Stiffener for the plate that carries a crawler's wheel motor. Datum: the sprocket axis, and the inboard face of the track frame's side plate.
- The side plate ends 200 ahead of the axis. A motor plate, 20 thick, lies on its inboard face from 330 ahead of the axis and runs on past it; it is 186 high where the side plate ends.
- Two stiffeners per motor, 59 above and below the axis, join both plates.
- The track can pull the sprocket forward with 34 kN, in a line 87 outboard of the datum face.
- Keep clear of the motor's body, 170 in diameter, and of M12 bolt heads centred 92 ahead of the axis and 38 above and below it.
- The hull's side stands 93 inboard of the datum face. A cross-beam stands 636 ahead of the axis.
- Mud and stones. 48 a year.

Past the end of the side plate the motor plate stands alone. The pull acts 97 mm from its middle and bends it with 3.3 kN m: on 186 x 20 mm that is about 265 MPa. Two ribs make a channel of it. With 10 mm ribs standing 72 mm from the datum face, the stress at their edges falls to about 140 MPa where the side plate stops. Behind that the ribs taper, to 34 mm at their ends, and the stress rises again: at the front edge of the motor's flange, 115 mm ahead of the axis, they stand 50 mm and see about 240 MPa. S355 of this thickness yields at 355 MPa, so they hold, with a factor of about 1.5.

Each rib is laser-cut from S355 plate. Its foot has a 20 mm step, so it sits on the side plate in front and on the motor plate behind, and is welded to both. It keeps its full 72 mm past the place where the side plate stops, and leaves 21 mm to the hull.

In front it tapers to 10 mm over 216 mm, so the stiffness fades out instead of ending at a hard corner. At the rear it stops 74 mm before the axis, 6.6 mm clear of the motor's body. The bolt heads pass 5 mm inside it.

The model, in FreeCAD:

```python
"""Motor rib. Two of them make a channel of the motor plate and run on along the frame; x points inboard from the datum face.
y runs to the rear, with the sprocket axis at y = SPROCKET_Y = 926, and z = 0 is the middle of the rib's thickness."""

import FreeCAD as App
import Part
from FreeCAD import Vector
from math import sin, tan

LINK = 72
LINKS = 82
TEETH = 16
IDLER_Y = -1450
WHEELBASE = (LINKS - TEETH) * LINK / 2
SPROCKET_Y = IDLER_Y + WHEELBASE
FRAME_END = SPROCKET_Y - 200
MOTOR_PLATE_T = 20
MOTOR_NOSE = 330
MOTOR_RIB_T = 10


def joined(runs):
    """A face from runs of one point (a corner) or three (an arc), joined by straight lines."""
    edges = []
    for run, following in zip(runs, runs[1:] + runs[:1]):
        if len(run) == 3:
            edges.append(Part.Arc(*run).toShape())
        if (following[0] - run[-1]).Length > 1e-6:
            edges.append(Part.LineSegment(run[-1], following[0]).toShape())
    return Part.Face(Part.Wire(edges))


def outline(*corners):
    """A face through corners (x, y) or (x, y, fillet radius)."""
    points, runs = [Vector(c[0], c[1], 0) for c in corners], []
    for k, (corner, p) in enumerate(zip(corners, points)):
        r = corner[2] if len(corner) > 2 else 0
        back, on = (points[k - 1] - p).normalize(), (points[(k + 1) % len(points)] - p).normalize()
        half = back.getAngle(on) / 2
        runs.append([p + back * (r / tan(half)), p + (back + on).normalize() * (r / sin(half) - r), p + on * (r / tan(half))] if r else [p])
    return joined(runs)


step = SPROCKET_Y - MOTOR_NOSE
profile = outline((0, 380), (10, 380), (72, step, 60), (72, FRAME_END + 30, 40), (34, SPROCKET_Y - 74), (MOTOR_PLATE_T, SPROCKET_Y - 74), (MOTOR_PLATE_T, step), (0, step))
profile.translate(Vector(0, 0, -MOTOR_RIB_T / 2))

result = profile.extrude(Vector(0, 0, MOTOR_RIB_T))
Part.show(result)
```
